This panel closes the top of a machine's rear wall, above the service doors, and lets warm air out of the electrical bay.

- Datum: the left neighbour's edge as seen from behind, and the top face of the lower rail.
- The neighbouring panels' edges are 1,924 mm apart; leave even gaps of about 4 mm.
- The lower rail's top face is at 0 and the upper rail's at 485 mm. A roof sheet lies on the panel's top.
- Both rails have M6 threads in their top faces, 45 mm in from the outer face, at 272, 572, 692, 1,082, 1,472 and 1,862 mm.
- Frame posts begin 60 mm behind the outer face.
- Air leaves around (317, 259) mm through at least 50 cm², and no 12 mm test finger may enter.
- No screw may show from behind.
- 40 a year.

Threads that point upward, 45 mm inside, suggest a pan: a flat face with flanges that lie on both rails. The screws then go in from above and stay out of sight.

I fold it from 2 mm DC01, 1,916 mm wide and 487 mm high, which leaves 4 mm at each side. The top and bottom flanges are 57 mm deep: enough to hold the screw row with sheet around it, and 3 mm short of the posts. Side folds of 20 mm stiffen the free edges. Each flange has six 6.6 mm holes.

For the air I cut 96 round holes of 9 mm at 13 mm pitch, in a patch on the given spot. They open 61 cm², and a 12 mm finger can't pass. They are cut by the same laser as the outline, so the vent needs no separate grille. Paint follows folding.

The model, in CadQuery:

```python
"""Rear upper panel, as seen from behind.

x runs right from the machine's middle, y inward from the outer face, z up from the floor.
The brief's datum, left neighbour's edge and lower rail's top, is at x = -1202, z = 1991.
"""

import math
import cadquery as cq

HALF_W = 1300
TOP = 2480
SEAM_L, SEAM_R, SEAM_Z = -720, 570, 1995
SHEET, GAP = 2, 4
LIP, FLANGE, INSET, SCREW_IN = 20, 57, 60, 45  # folds and frame behind the skin
GRILLE_PITCH = 13
GRILLE_HOLE = 9
REAR_SEAM = 1200
TUBE = 80
FRAME_X = HALF_W - INSET
RAIL_SCREW_X = ((-1224, -1000, -780), (-660, -270, 120, 510), (630, 930, 1224))
PANEL_X = (SEAM_R + FRAME_X - TUBE / 2) / 2
CLEARANCE = 6.6  # M6

SEAM_RAIL_TOP = SEAM_Z - GAP / 2 - SHEET
REAR_GRILLE_AT = (-PANEL_X, 2250)


def block(x, y, z):
    """A box between the given limits."""
    return cq.Workplane("XY", origin=(x[0], y[0], z[0])).box(
        x[1] - x[0], y[1] - y[0], z[1] - z[0], centered=False
    )


def pan(x, z, flange=FLANGE, sides=LIP):
    """A panel with its face on y = 0 and four edges folded inward."""
    flat_x, flat_z = [(a + 2 * SHEET, b - 2 * SHEET) for a, b in (x, z)]
    inner_x, inner_z = [(a + SHEET, b - SHEET) for a, b in (x, z)]

    # skin with the side lips
    skin = block(x, (0, sides), flat_z).edges("|Z and <Y").fillet(2 * SHEET)
    skin = skin.cut(block(inner_x, (SHEET, sides), flat_z).edges("|Z and <Y").fillet(SHEET))

    # skin with the bottom and top flanges
    flanges = block(flat_x, (0, flange), z).edges("|X and <Y").fillet(2 * SHEET)
    flanges = flanges.cut(block(flat_x, (SHEET, flange), inner_z).edges("|X and <Y").fillet(SHEET))

    return skin.union(flanges)


def grille(middle):
    grid = [(k - 4.5) * GRILLE_PITCH for k in range(10)]
    return [(middle[0] + u, middle[1] + v) for u in grid for v in grid if math.hypot(u, v) < 80]


panel = pan((-REAR_SEAM + GAP / 2, -SEAM_L - GAP / 2), (SEAM_RAIL_TOP, TOP - SHEET))

grille_holes = (
    cq.Workplane("XZ")
    .pushPoints(grille(REAR_GRILLE_AT))
    .circle(GRILLE_HOLE / 2)
    .extrude(-SHEET)
)

# the rear panel faces backward, so the rail's screw positions are mirrored in x
screw_x = [-x for x in RAIL_SCREW_X[1] + RAIL_SCREW_X[2] if SEAM_L < x < REAR_SEAM]
screw_holes = (
    cq.Workplane("XY", origin=(0, 0, SEAM_RAIL_TOP))
    .pushPoints([(x, SCREW_IN) for x in screw_x])
    .circle(CLEARANCE / 2)
    .extrude(TOP - SEAM_RAIL_TOP)
)

result = panel.cut(grille_holes).cut(screw_holes)
```
